- Stands upright behind a top-hinged outdoor flap and carries the pivot of the stay that props it open.
- Datum: the hinge line and the flap sheet's inside face.
- Flap: a pan with 413.2 between its upper and lower folded edges, starting 3.9 below the hinge line. The edges stand 14.3 behind the inside face, with inside bend radii of 2.66.
- Pivot: shoulder screw with an M6 thread, 150 below the hinge line and 22 behind the inside face. The stay runs beside the rib.
- When shut, the flap's edges press into foam 15 wide along the top and bottom. Behind the foam is a ledge, 19.3 from the inside face. The ledge has a window from 19 to 362 below the hinge line.
- Load: 200 N by hand at the open flap's free edge, 420 from the hinge line.
- 200 a year, for two flaps.

A hand on the free edge bends the flap about the stay's pivot, with 200 N × 270 mm = 54 N m. The rib spreads this over the flap's full height and is deepest at the pivot.

It is cut by laser from 6.35 mm S355 plate, welded in on edge and powder coated with the flap. At the pivot it is 33 high. Less the hole, that leaves about 17,500 mm⁴, and 54,000 × 17.7 / 17,500 ≈ 55 MPa even if the sheet gives no help. The thickness also gives the M6 thread a full diameter of length.

Toward both ends the rib tapers to 13.8, so it clears the ledge and passes through the window only in the middle. The low ends are 24 long, more than the foam's width, and stay 0.5 below the flap's edges, which therefore meet the foam first.

Corners cut off by 3 mm clear the bends. The length of 412.8 leaves 0.2 at each end.

The part in OpenSCAD (millimetres):

```openscad
// Flap rib. Stands on edge behind a flap from top to bottom, and carries the stay's pivot; x runs up from there.

$fn = 96;

MEDIUM = 2.66;
CORNER_GAP = 0.2;
REBATE = 22;
LEAF_GAP = 2.5;
LEAF_SEAL_SET = 5;
LEAF_DEPTH = REBATE - LEAF_SEAL_SET;
FLAP_LOW = 392;
FLAP_TOP = 813;
FLAP_H = FLAP_TOP - LEAF_GAP - FLAP_LOW;
FLAP_Z = FLAP_LOW + FLAP_H / 2;
FLAP_AXIS_Z = FLAP_TOP - LEAF_GAP / 2;
FLAP_T = MEDIUM;
STAY_FLAP_DROP = 150;
STAY_LUG_HOLE = 22;
STAY_LUG_HOLE_D = 6;
RIB_T = 6.35;
RIB_H = 33;
RIB_FLAT = 24;
RIB_CHAMFER = 3;
eps = 0.01;

middle = FLAP_Z - FLAP_AXIS_Z + STAY_FLAP_DROP;
half = FLAP_H / 2 - FLAP_T - CORNER_GAP;
low = LEAF_DEPTH - FLAP_T - 0.5;
foot = middle - half;
head = middle + half;

module outline() {
    polygon([
        [foot + RIB_CHAMFER, 0],
        [head - RIB_CHAMFER, 0],
        [head, RIB_CHAMFER],
        [head, low],
        [head - RIB_FLAT, low],
        [RIB_FLAT / 2, RIB_H],
        [-RIB_FLAT / 2, RIB_H],
        [foot + RIB_FLAT, low],
        [foot, low],
        [foot, RIB_CHAMFER]
    ]);
}

difference() {
    linear_extrude(height = RIB_T, center = true)
        outline();
    translate([0, STAY_LUG_HOLE, 0])
        cylinder(d = STAY_LUG_HOLE_D, h = RIB_T + 2 * eps, center = true);
}
```
